Design the outer face of a guard over a chain drive at about chest height. People pass in front of it.

Datum: the large sprocket's shaft in its nominal setting; y toward the discharge, z up.
- The chain round the large sprocket sweeps a radius of 67 mm. That shaft is adjusted from y −18 to +30.
- Round the small one it sweeps 37 mm, about y −60, z 268, adjusted 10 mm up and down.
- Keep 10 mm from the chain, inside the rim.
- The rim is 2 mm thick, flush with the face's edge and fixed to it. It is two bent strips, which meet at two corners; their other bends have a 4 mm outside radius.
- Four M6 posts hold the face, at (−135, 83), (105, 83), (−100, 308) and (−77, −56). They are welded, so not exact.
- It comes off for chain service. 200 a year.

A flat plate with straight edges lets the rim be simple bent strip. I draw a hexagon round both sprockets at all their settings, with corners at (135, 83), (0, 328), (−115, 328), (−165, 83), (−75, −88) and (90, −88). The closest places are over the small sprocket at its highest and beside the large one at its outermost; both keep 11 mm inside the rim.

Four corners are rounded to 4 mm, to match the strips' bends. The two where the strips meet, at (135, 83) and (−165, 83), stay sharp.

Sheet of 2 mm S235, laser cut, weighs 1.4 kg, or 2.7 kg with the rim, so one hand can hold it while the bolts go in. It has no opening but four holes for the posts. These are 7 mm for M6, which takes up the error of the welded posts. The outline's edges are broken by 0.4 mm on both sides.

The model, in CadQuery:

```python
"""Front chain guard."""

import cadquery as cq

COVER_T = 2  # lids and guards
SHEET_BREAK = 0.4  # ground on the open cut edges of pieces that are too large to tumble
WIDE_M6 = 7
GUARD_OUTLINE = [(135, 83), (0, 328), (-115, 328), (-165, 83), (-75, -88), (90, -88)]  # y and z from the large sprocket's shaft
GUARD_STUDS = [(-135, 83), (105, 83), (-100, 308), (-77, -56)]

sheet = (
    cq.Workplane("YZ")
    .polyline(GUARD_OUTLINE)
    .close()
    .extrude(-COVER_T)
    .edges("|X except (<Y or >Y)")
    .fillet(2 * COVER_T)
    .faces("<X or >X")
    .edges()
    .chamfer(SHEET_BREAK)
)

studs = cq.Workplane("YZ").pushPoints(GUARD_STUDS).circle(WIDE_M6 / 2).extrude(-COVER_T)

result = sheet.cut(studs)
```
